In a wafer prealigner, a 0.9° stepper run in quarter steps turns the spindle through a toothed belt, HTD 3M, 6 mm wide. The motor's pulley has 15 teeth and a flange on each side of the belt. The wafer's notch must be placed within 0.1°. Design the pulley for the spindle.

Heights start at the spindle's shoulder, away from the wafer:
- the shaft is 5.98 mm in diameter and 15 mm long, with a flat 2.5 mm from its axis, centred at 4.25 mm;
- the belt runs from 9 to 15 mm and drives with up to 42 N;
- a home vane hangs from the pulley at height 8.5 mm, on two M2 screws at radius 14 mm, 3 mm to each side of a line 120° from the flat, counterclockwise seen from the shaft's end;
- the vane's fork sensor stands up to 7 mm high, from 18.3 mm radius outward;
- screw heads reach height 0 from 11.5 mm radius outward.

The cover allows 34 mm radius. 300 a year are needed.

Quarter steps of a 0.9° motor are 0.225°, too coarse for a notch within 0.1°. Sixty teeth against 15 divide them by four, to 0.056°.

Sixty teeth of 3 mm pitch give a rim 56.5 mm across, which fits the cover. The rim is 7 mm wide for the 6 mm belt, leaving 0.5 mm each side, and has no flanges, as those of the motor's pulley keep the belt in place.

The pulley is turned from 6061 bar, and the grooves are then milled with the hub held in a collet, so they run true to the bore. It is then tumbled.

The hub is 20 mm across and 8.5 mm long. It passes inside the screw heads by 1.5 mm and lifts the rim 1.5 mm clear of the fork sensor. An M4 set screw through it bears on the shaft's flat, so the pulley can't creep round and shift the home position.

The rim is a solid disc, so the vane's two M2 threads are cut straight into it and no separate carrier is needed.

The model, in CadQuery:

```python
"""Spindle pulley."""

import math
import cadquery as cq

TAIL_SEAT_D = 6
BELT_PITCH = 3
BELT_CORD = 0.38
WHEEL_TEETH = 60
WHEEL_R = WHEEL_TEETH * BELT_PITCH / math.tau - BELT_CORD
WHEEL_GROOVE = (0.89, 9)
GROOVE_DEPTH = 1.2
TIP_R = 0.25
HUB_H = 8.5
RIM_H = 7
WHEEL_HUB_D = 20
VANE_SCREWS = [(14, -3), (14, 3)]
HOME_ANGLE = -60


def polar(radius, angle):
    return radius * math.cos(math.radians(angle)), radius * math.sin(math.radians(angle))


def belt_rim(radius, teeth, root, flank):
    """HTD grooves: a round root, flanks that open outward, and rounded tips."""
    root_x = radius - GROOVE_DEPTH + root
    dx, dy = polar(root, 90 + flank)
    foot = (root_x + dx, dy)

    # The tip's arc touches both the flank and the outer circle
    across = root + TIP_R - root_x * math.sin(math.radians(flank))
    tip = flank + math.degrees(math.asin(across / (radius - TIP_R)))
    cx, cy = polar(radius - TIP_R, tip)
    dx, dy = polar(TIP_R, flank - 90)
    shoulder = (cx + dx, cy + dy)
    dx, dy = polar(TIP_R, (flank - 90 + tip) / 2)
    tip_mid = (cx + dx, cy + dy)

    step = 360 / teeth
    rim = cq.Workplane("XY", origin=(0, 0, HUB_H)).moveTo(*polar(radius, -tip))
    for tooth in range(teeth):
        turn = tooth * step

        def spot(point, side):
            """A point of the groove's upper (1) or lower (-1) half, turned to its tooth."""
            x, y = point
            return polar(math.hypot(x, y), turn + side * math.degrees(math.atan2(y, x)))

        rim = (
            rim.threePointArc(spot(tip_mid, -1), spot(shoulder, -1))
            .lineTo(*spot(foot, -1))
            .threePointArc(polar(radius - GROOVE_DEPTH, turn), spot(foot, 1))
            .lineTo(*spot(shoulder, 1))
            .threePointArc(spot(tip_mid, 1), polar(radius, turn + tip))
            .threePointArc(polar(radius, turn + step / 2), polar(radius, turn + step - tip))
        )
    return rim.close().extrude(RIM_H)


bore, hub, top = TAIL_SEAT_D / 2, WHEEL_HUB_D / 2, HUB_H + RIM_H

pulley = (
    cq.Workplane("XY")
    .circle(hub)
    .extrude(HUB_H)
    .union(belt_rim(WHEEL_R, WHEEL_TEETH, *WHEEL_GROOVE))
    .cut(cq.Workplane("XY").circle(bore).extrude(top))
)
pulley = pulley.faces("<Z").edges(cq.selectors.RadiusNthSelector(0)).chamfer(0.2)

set_screw = cq.Workplane("YZ", origin=(0, 0, HUB_H / 2)).circle(4 / 2).extrude(-2 * hub)
vane_screws = (
    cq.Workplane("XY", origin=(0, 0, HUB_H))
    .transformed(rotate=(0, 0, HOME_ANGLE))
    .pushPoints(VANE_SCREWS)
    .circle(2 / 2)
    .extrude(RIM_H)
)

result = pulley.cut(set_screw).cut(vane_screws)
```
